A needle valve's body for one gas line of a cutting torch: oxygen at 7 bar or propane at 0.5 bar. Datum: where the upright axis meets the needle's level axis.

- Below: stands on a gas block at -12 mm, in a 10 mm socket at least 3.8 mm deep; permanent joint.
- Above: the hose tail screws in with M10 x 1, sealed by a copper ring on the top face at +16 mm.
- Side: needle with an M6 x 0.75 thread and a cone that shuts a 2.5 mm seat at 1 mm. A copper washer, 8.9 mm across, lies at 12.8 mm. An M10 x 1 packing nut enters from 23 mm.
- The nearest valve's axis is 18 mm away.
- The cutting-oxygen line feeds one 1.4 mm jet.
- 12,000 a year.

A T with three machined ends would waste most of a brass block, and 12,000 a year pays for a die. I hot-forge it in CW617N, a forging brass, and then machine it from its three ends.

The upright is 14 mm across, which leaves 4 mm to the next valve and 2 mm of wall outside the M10 thread. The side barrel is 13.5 mm. At 7 bar its 1.75 mm wall sees only about 2 MPa, so the threads set these sizes.

All the passages are straight holes. Gas rises in a 3 mm hole 2.2 mm behind the upright axis, passes the 2.5 mm seat, and leaves by a 2.5 mm hole 3 mm in front of it. With those offsets the seat lies between the two holes, and no cross drilling needs plugging. The seat has 4.9 mm² against the jet's 1.5 mm².

A 9.9 mm spigot, 3.5 mm long, leaves a brazing gap in the socket.

The part in CadQuery (millimetres):

```python
"""Valve body. The needle lies along +x; gas comes in from below and leaves at the top."""

import cadquery as cq

UP, DOWN = (0, 0, 1), (0, 0, -1)
LEFT = (-1, 0, 0)

braze_gap = 0.1
valve_socket = 10
valve_d, valve_foot, valve_spigot, valve_top, valve_boss = 14, -12, 3.5, 16, 23
valve_seat = 1
orifice = 2.5
ring_floor = 12.8
# at, way, diameter, depth, kind
valve_holes = [((valve_boss, 0, 0), LEFT, 9, valve_boss - ring_floor, "flat"),
               ((ring_floor, 0, 0), LEFT, 5.2, ring_floor - valve_seat, "flat"),
               ((valve_seat, 0, 0), LEFT, orifice, 3.2, "drill"),
               ((valve_boss, 0, 0), LEFT, 10, 7.5, "tap"),
               ((ring_floor, 0, 0), LEFT, 6, 9.7, "tap"),
               ((0, 0, valve_top), DOWN, 9, 8, "flat"),
               ((0, 0, valve_top), DOWN, 10, 6.4, "tap"),
               ((3, 0, valve_top - 8), DOWN, orifice, 7, "drill"),
               ((-2.2, 0, valve_foot - valve_spigot), UP, 3, valve_spigot - valve_foot + 1, "drill")]


def bore(at, way, d, depth, kind):
    """The solid that a hole takes away; a drill leaves a pointed end."""
    tip = depth + 0.3 * d if kind == "drill" else depth
    return (
        cq.Workplane(cq.Plane(origin=at, xDir=way, normal=(0, 1, 0)))
        .moveTo(0, 0)
        .lineTo(0, d / 2)
        .lineTo(depth, d / 2)
        .lineTo(tip, 0)
        .close()
        .revolve(360, (0, 0, 0), (1, 0, 0))
    )


low = valve_foot - valve_spigot
spigot = cq.Workplane("XY", origin=(0, 0, low)).circle((valve_socket - braze_gap) / 2).extrude(valve_spigot)
barrel = cq.Workplane("XY", origin=(0, 0, valve_foot)).circle(valve_d / 2).extrude(valve_top - valve_foot)
boss = cq.Workplane("YZ").circle((valve_d - 0.5) / 2).extrude(valve_boss)
valve = barrel.union(spigot).union(boss)

for hole in valve_holes:
    valve = valve.cut(bore(*hole))

result = valve
```
